The sweeping brush of a floor robot is a bought tube of bristles, and it needs a shaft. Take the middle of the machine as 0 and measure along the brush's axis. The brush has a 10.05 mm bore from −74 to +75 mm, and a set screw at 0. Beyond +75 mm its bore is a hexagon socket, which belongs to the drive spindle; the spindle's end stands at +75.3 mm. The other end runs in a ball bearing, 8 × 22 × 7 mm, between −92.5 and −85.5 mm. Nothing may stand beyond −95 mm.

Torque goes from the spindle straight into the brush. If something jams, the drive's peak of 0.5 N m at the brush, on the 25 mm bristle radius, puts 20 N across the shaft. Worn brushes are replaced, so brush and bearing must both slide off without a puller. It works in wet dust, and 1,000 are needed a year.

This shaft carries the brush but does not drive it, so it needs no key or flat. Stainless 303 bar, 10 mm bright, fits the 10.05 mm bore as it comes and does not rust to the brush.

Only the ends are turned. At the idle end a seat of 7.99 mm runs from −92.5 to −85.5 mm. It is slightly under the bearing's 8 mm bore, so the bearing slides off by hand. The step up to 10 mm sets the bearing's place and touches only its inner ring. The other end stops at +75 mm, 0.3 mm short of the spindle, so the hexagon socket stays free.

With 20 N in the middle of about 164 mm, bending is 20 × 164 / 4 = 820 N mm. On a 10 mm bar that is about 8 MPa, so stiffness and fit decide the diameter, not strength. Both ends are chamfered to lead the bearing and the brush on.

The part in build123d (millimetres):

```python
"""Roller shaft."""

from functools import cache
from build123d import *

ROLLER_HALF = 82
BEARING_X = 85.5
ROLLER_SOCKET = 7


def outline(points, plane=Plane.XY):
    """A closed profile through (u, v) or (u, v, corner radius)."""
    with BuildSketch(plane) as s:
        with BuildLine():
            Polyline(*[p[:2] for p in points], close=True)
        make_face()
        for u, v, r in (p for p in points if len(p) > 2):
            fillet(s.vertices().sort_by_distance((u, v, 0))[0], r)
    return s.sketch


def turned(profile, mode=Mode.ADD):
    """A profile of (r, z) revolved about z."""
    revolve(outline(profile, Plane.XZ), Axis.Z, mode=mode)


SHAFT_ENDS, SEAT_R = (-BEARING_X - 7, ROLLER_HALF - ROLLER_SOCKET), 3.995  # the idle 608 bearing slides off, so that the brush can be changed
ROLLER_SHAFT = [(0, SHAFT_ENDS[0]), (3.5, SHAFT_ENDS[0]), (SEAT_R, SHAFT_ENDS[0] + 0.5), (SEAT_R, -BEARING_X), (5, -BEARING_X), (5, SHAFT_ENDS[1] - 0.5), (4.5, SHAFT_ENDS[1]), (0, SHAFT_ENDS[1])]


@cache
def make_roller_shaft():
    with BuildPart() as p:
        turned(ROLLER_SHAFT)
    return p.part


result = make_roller_shaft()
```
